Design the housing at a robot's elbow that carries the forearm's drives. Origin: elbow axis (x) crossing the forearm axis (z, forward); y is up.

On the right the elbow reducer's output ends at x = −68: 76 mm across, twelve M4 threads on a 57 mm circle, up to 157 N m. The harness comes through its middle. Its screws can only be driven from inside the housing.

In front, at z = 60, an oil-filled gear nose is bolted on. The wall behind it holds a 42 mm shaft seal on the axis, a 19 mm bearing at (−16.1, −54.5) and a motor with a 40 mm spigot at (20.1, −56.0), 55 mm square and 112 mm long, lying to the rear.

Two more such motors hang on a plate 114 mm wide. It seats at z = −94 and goes in from the rear with its motors ahead of it. Valves stand on the roof. A user socket and an air outlet screw into the left wall at z = −80: M20 × 1.5 at y = −56 and M14 × 1.5 at y = −30. Fitters change motors in place. 1,000 a year.

Three motors must go in and out, so the rear end is fully open and the body is a plain tube: 132 mm wide, 189 mm high, 176 mm long, with 5 mm walls. It is sand cast in A356 and milled on its joint faces.

The front wall is 15 mm thick, and 16 mm at the motor's pad, because it holds seal, bearing and motor bores and closes off the oil. The motor's bore, which leaves its spigot 0.3 mm of play, and its four M4 threads run right through it, so the motor's flange is laid on sealant and its screws go in with thread lock that seals them. The motor plate rests on four small bosses rather than a full ledge, which keeps heavy metal out of the thin walls.

The reducer's pad leaves 8 mm under the screws and has a 76 mm pilot recess 2 mm deep. Twelve M4 at 4 kN hold 12 × 4 × 0.12 × 28.5 = 164 N m by friction, only 4% more than the 157 N m peak. Even a torque wrench leaves the preload uncertain by some 20%, and at 3.2 kN they hold 131 N m and slip. So besides the torque wrench the joint needs a diamond-coated friction shim between pad and reducer: at a friction of 0.3 even 3.2 kN hold 12 × 3.2 × 0.3 × 28.5 = 328 N m. Glue would hold too, but the upper arm must come off here when the reducer is changed. An 80 mm opening in the opposite wall lets the driver reach straight across to the screws.

Two bars across the roof, milled at y = 92, carry the valves.

The model, in FreeCAD:

```python
"""Upper housing."""

import math
import FreeCAD as App
import Part
from FreeCAD import Vector


def polar(radius, angle, centre=(0, 0)):
    return centre[0] + radius * math.cos(math.radians(angle)), centre[1] + radius * math.sin(math.radians(angle))


def bolt_circle(diameter, count, start=0, centre=(0, 0)):
    return [polar(diameter / 2, start + k * 360 / count, centre) for k in range(count)]


def corners(x, y, centre=(0, 0)):
    return [(centre[0] + i * x, centre[1] + j * y) for i, j in ((1, 1), (-1, 1), (-1, -1), (1, -1))]


def centres(a, b):
    return a[0] * (a[1] + b[1]) / 2


DRAFT = math.tan(math.radians(1.5))
STOCK = 2.5  # on cast faces that are machined
LEAD_IN = 0.5
MOTOR_SHIFT = 0.3  # play of a geared motor's spigot: the motor is slid into mesh before its screws are tightened
PITCH = {5: 0.8, 6: 1}
CLEARANCE = {4: 4.5}
ELBOW_FACE = 68
REDUCER_OUTPUT = 76
REDUCER_OUTPUT_SCREWS = bolt_circle(57, 12)
HOUSING = [(48, 70, 18), (0, 59.5, 30), (-48, 70, 18), (-40, -72, 26), (0, -69.5, 30), (40, -72, 26)]
HOUSING_REAR, HOUSING_FRONT, HOUSING_WALL = -116, 60, 5
HOUSING_SIDE, HOUSING_TOP, HOUSING_INSIDE = 66, 92, 60
BULKHEAD = 44
REAR_SCREWS = [(53, 78), (-53, 78), (-57, -58), (57, -58)]
ROOF_SCREWS = corners(35, 31)
SIDE_OPENING = 80
SIDE_SCREWS = bolt_circle(91, 4, 45)
USER_SOCKET_AT, AIR_OUTLET_AT = (80, -56), (80, -30)
NOSE_SCREWS = [(48, 70), (-48, 70), (-51, -84), (51, -84)]
NOSE_DOWELS = [(0, 74), (-56, -26)]
# gears: module, teeth
ROLL_WHEEL, ROLL_PINION = (0.8, 125), (0.8, 17)
ROLL_FIRST_WHEEL, ROLL_MOTOR_PINION = (0.5, 128), (0.5, 17)
ROLL_ANGLE = 253.5
ROLL_SHAFT = polar(centres(ROLL_WHEEL, ROLL_PINION), ROLL_ANGLE)
ROLL_MOTOR = polar(centres(ROLL_FIRST_WHEEL, ROLL_MOTOR_PINION), -2.5, ROLL_SHAFT)
TAIL_SEAL_OUTSIDE, TAIL_SEAL_WIDTH = 42, 7
SMALL_BEARING_OUTSIDE, SMALL_BEARING_WIDTH = 19, 6
TAIL_SHOULDER = 34
WRIST_MOTOR_SPIGOT, WRIST_MOTOR_CIRCLE, WRIST_MOTOR_SCREW = 40, 63, 4
MOTOR_PLATE_AT = -94
MOTOR_PLATE_SCREWS = corners(51, 9, (0, -3))
PANEL_THREADS = {"user": 20, "air": 14}  # no plug fits another's socket


def outline(circles, inset=0.0, z=0.0):
    """The wire of a band that runs anticlockwise round circles (x, y, radius)."""
    rounds = [(Vector(x, y, z), r - inset) for x, y, r in circles]
    normals = []
    for (a, ra), (b, rb) in zip(rounds, rounds[1:] + rounds[:1]):
        length = (b - a).Length
        way, lean = (b - a) * (1 / length), (ra - rb) / length
        normals.append(way * lean + Vector(way.y, -way.x, 0) * math.sqrt(1 - lean * lean))
    edges = []
    for k, (centre, r) in enumerate(rounds):
        come, go, (following, r_next) = normals[k - 1], normals[k], rounds[(k + 1) % len(rounds)]
        sweep = math.degrees(math.atan2(go.y, go.x) - math.atan2(come.y, come.x)) % 360
        middle = App.Rotation(Vector(0, 0, 1), sweep / 2).multVec(come)
        edges.append(Part.Arc(centre + come * r, centre + middle * r, centre + go * r).toShape())
        edges.append(Part.LineSegment(centre + go * r, following + go * r_next).toShape())
    return Part.Wire(edges)


def rounded(x, y, radius, centre=(0, 0)):
    """Circles of a rectangle with half sides x and y and round corners."""
    return [(*p, radius) for p in corners(x - radius, y - radius, centre)]


def drafted(circles, z0, z1, inset=0.0, draft=DRAFT):
    """A boss or pocket on one circle or an outline: it narrows from z0 to z1."""
    less = inset + abs(z1 - z0) * draft
    if len(circles) == 1:
        x, y, r = circles[0]
        return Part.makeCone(r - inset, r - less, abs(z1 - z0), Vector(x, y, z0), Vector(0, 0, z1 - z0))
    if draft:
        return Part.makeLoft([outline(circles, inset, z0), outline(circles, less, z1)], True, True)
    return Part.Face(outline(circles, inset, z0)).extrude(Vector(0, 0, z1 - z0))


def make_plane(origin, x_dir, z_dir):
    return App.Placement(origin, App.Rotation(x_dir, z_dir.cross(x_dir), z_dir, "ZXY"))


def offset(plane, distance):
    return plane * App.Placement(Vector(0, 0, distance), App.Rotation())


def placed(plane, shape):
    return shape.transformed(plane.toMatrix())


def above(z):
    return App.Placement(Vector(0, 0, z), App.Rotation())


def below(z):
    return make_plane(Vector(0, 0, z), Vector(1, 0, 0), Vector(0, 0, -1))


def flipped(points):
    """Places (x, y) as a plane that looks down sees them."""
    return [(x, -y) for x, y in points]


# Sets of holes: plane, points, steps (diameter, depth), width of the lead-in

def plain(plane, points, *steps):
    return plane, points, steps, 0


def tapped(plane, points, size, depth, through=False):
    steps = [(size, depth)]
    if not through:
        pitch = PITCH[size]
        steps.append((round(size - pitch + 0.001, 1), depth + 2 * pitch))
    return plane, points, steps, 0


def reamed(plane, points, size, depth):
    return plane, points, [(size, depth), (round(size - 0.2, 1), depth + 1)], 0.3


def bored(plane, points, *steps):
    return plane, points, steps, LEAD_IN


def drill(body, holes):
    """Cuts a set of holes in the body. Seats get their lead-in."""
    plane, points, steps, mouth = holes
    profile, top = [(0, 0)], mouth
    if mouth:
        profile.append((steps[0][0] + 2 * mouth, 0))
    for d, depth in steps:
        profile += [(d, -top), (d, -depth)]
        top = depth
    profile += [(0, -top), (0, 0)]
    section = Part.Face(Part.makePolygon([Vector(d / 2, 0, z) for d, z in profile]))
    cutter = section.revolve(Vector(0, 0, 0), Vector(0, 0, 1), 360)
    return body.cut([placed(plane * App.Placement(Vector(x, y, 0), App.Rotation()), cutter) for x, y in points])


def face_off(body, plane):
    """Takes away all that lies beyond the plane."""
    return body.cut(placed(plane, Part.makeBox(1400, 1400, 300, Vector(-700, -700, 0))))


NEAR_SIDE = make_plane(Vector(0, 0, 0), Vector(0, 0, 1), Vector(-1, 0, 0))  # the right side, seen from outside: x forward, y up
FAR_SIDE = make_plane(Vector(0, 0, 0), Vector(0, 0, -1), Vector(1, 0, 0))  # x to the rear, y up
ROOF = make_plane(Vector(0, 0, 0), Vector(0, 0, 1), Vector(0, 1, 0))  # x forward, y to the far side


def roof_pad(z, y0, y1):
    """A bar across the roof for equipment, drafted to both sides."""
    sections = []
    for x in (-40, 0, 40):
        plane = make_plane(Vector(x, (y0 + y1) / 2, z), Vector(0, 1, 0), Vector(1, 0, 0))
        sections.append(placed(plane, outline(rounded((y1 - y0) / 2, 9, 2), abs(x) * DRAFT)))
    return Part.makeLoft(sections, True, True)


def housing_outside():
    body = drafted(HOUSING, HOUSING_REAR - STOCK, HOUSING_FRONT + STOCK, draft=0)
    body = body.fuse(placed(NEAR_SIDE, drafted([(0, 0, 46)], HOUSING_SIDE - 3, ELBOW_FACE + 2 + STOCK)))
    body = body.fuse(placed(FAR_SIDE, drafted([(0, 0, 52)], HOUSING_SIDE - 3, ELBOW_FACE + STOCK)))
    body = body.fuse(placed(FAR_SIDE, drafted([(*USER_SOCKET_AT, 15), (*AIR_OUTLET_AT, 11)], HOUSING_SIDE - 3, ELBOW_FACE + STOCK)))
    for z, _ in ROOF_SCREWS[:2]:
        body = body.fuse(roof_pad(z, HOUSING_TOP - 14, HOUSING_TOP + STOCK)).removeSplitter()
        # the edges where the pad stands on the roof
        foot = [e for e in body.Edges
                if all(HOUSING_TOP - 4 < v.Y < HOUSING_TOP - 2 and abs(v.Z - z) < 9.1 and abs(v.X) < 40.1 for v in e.Vertexes)]
        body = body.makeFillet(2.5, foot)
    return body


LINER_COLLAR = 32
LINER_SCREWS = bolt_circle(41, 2, 45)
ELBOW_INSIDE = offset(FAR_SIDE, -HOUSING_INSIDE)
ROLL_MOTOR_SCREWS = bolt_circle(WRIST_MOTOR_CIRCLE, 4, 45, ROLL_MOTOR)
HOUSING_HOLES = [bored(offset(NEAR_SIDE, ELBOW_FACE + 2), [(0, 0)], (REDUCER_OUTPUT, 2)),
                 plain(offset(NEAR_SIDE, ELBOW_FACE), [(0, 0)], (LINER_COLLAR, 11)),
                 tapped(offset(NEAR_SIDE, ELBOW_FACE), LINER_SCREWS, 4, 11, True),
                 plain(offset(NEAR_SIDE, ELBOW_FACE), REDUCER_OUTPUT_SCREWS, (CLEARANCE[4], 11)),
                 bored(offset(FAR_SIDE, ELBOW_FACE), [(0, 0)], (SIDE_OPENING, 11)),
                 plain(offset(ELBOW_INSIDE, STOCK), [(0, 0)], (68, STOCK)),
                 tapped(offset(FAR_SIDE, ELBOW_FACE), SIDE_SCREWS, 4, 9, True),
                 tapped(offset(FAR_SIDE, ELBOW_FACE), [USER_SOCKET_AT], PANEL_THREADS["user"], 7, True),
                 tapped(offset(FAR_SIDE, ELBOW_FACE), [AIR_OUTLET_AT], PANEL_THREADS["air"], 7, True),
                 tapped(offset(ROOF, HOUSING_TOP), ROOF_SCREWS, 5, 9),
                 bored(above(HOUSING_FRONT), [(0, 0)], (TAIL_SEAL_OUTSIDE, TAIL_SEAL_WIDTH + 1), (TAIL_SHOULDER, 19)),
                 bored(above(HOUSING_FRONT), [ROLL_SHAFT], (SMALL_BEARING_OUTSIDE, SMALL_BEARING_WIDTH), (15, SMALL_BEARING_WIDTH + 1)),
                 bored(above(HOUSING_FRONT), [ROLL_MOTOR], (WRIST_MOTOR_SPIGOT + MOTOR_SHIFT, 19)),
                 tapped(above(HOUSING_FRONT), ROLL_MOTOR_SCREWS, WRIST_MOTOR_SCREW, 19, True),
                 tapped(above(HOUSING_FRONT), NOSE_SCREWS, 6, 10.5),
                 reamed(above(HOUSING_FRONT), NOSE_DOWELS, 6, 9),
                 tapped(below(HOUSING_REAR), flipped(REAR_SCREWS), 5, 12),
                 tapped(below(MOTOR_PLATE_AT), flipped(MOTOR_PLATE_SCREWS), 5, 10),
                 plain(below(BULKHEAD - STOCK), flipped(corners(12.5, 12.5, ROLL_MOTOR)), (38, STOCK))]
ZERO_MARK = plain(offset(NEAR_SIDE, HOUSING_SIDE), [(0, 70)], (3, 1.5))
LEDGE_CUT = rounded(59, 32, 11)


def side_boss(side, y, z0, z1, reach, half):
    """A boss that stands in from a side wall of the upper housing."""
    plane, x = (FAR_SIDE, -1) if side > 0 else (NEAR_SIDE, 1)
    return placed(plane, drafted(rounded((z1 - z0) / 2, half, 4, (x * (z0 + z1) / 2, y)), HOUSING_SIDE, reach))


def housing_room():
    room = drafted(HOUSING, HOUSING_REAR - STOCK, BULKHEAD + 1, inset=HOUSING_WALL, draft=0)
    solids = [placed(NEAR_SIDE, drafted([(0, 0, 42), (BULKHEAD, 0, 42)], HOUSING_SIDE, HOUSING_INSIDE - STOCK)),  # the reducer's pad runs on to the bulkhead, which feeds it
              placed(FAR_SIDE, drafted([(0, 0, 51)], HOUSING_SIDE, HOUSING_INSIDE - 1)),
              drafted(rounded(26, 26, 5, ROLL_MOTOR), BULKHEAD + 2, BULKHEAD - STOCK)]
    solids += [roof_pad(z, HOUSING_TOP - 14, HOUSING_TOP + STOCK) for z, _ in ROOF_SCREWS[:2]]
    solids += [side_boss(x, y, HOUSING_REAR - 8, HOUSING_REAR + 18, abs(x) - 5.5, 6) for x, y in REAR_SCREWS]
    solids += [side_boss(x, y, MOTOR_PLATE_AT - STOCK, MOTOR_PLATE_AT + 15, abs(x) - 5.5, 5.5) for x, y in MOTOR_PLATE_SCREWS]
    for solid in solids:
        room = room.cut(solid)
    return room


part = housing_outside().cut(housing_room())
for plane in (above(HOUSING_FRONT), below(HOUSING_REAR), offset(NEAR_SIDE, ELBOW_FACE + 2), offset(FAR_SIDE, ELBOW_FACE), offset(ROOF, HOUSING_TOP)):
    part = face_off(part, plane)
part = part.cut(drafted(LEDGE_CUT, MOTOR_PLATE_AT - 4, MOTOR_PLATE_AT, draft=0))
for holes in HOUSING_HOLES + [ZERO_MARK]:
    part = drill(part, holes)

result = part.removeSplitter()
Part.show(result)
```
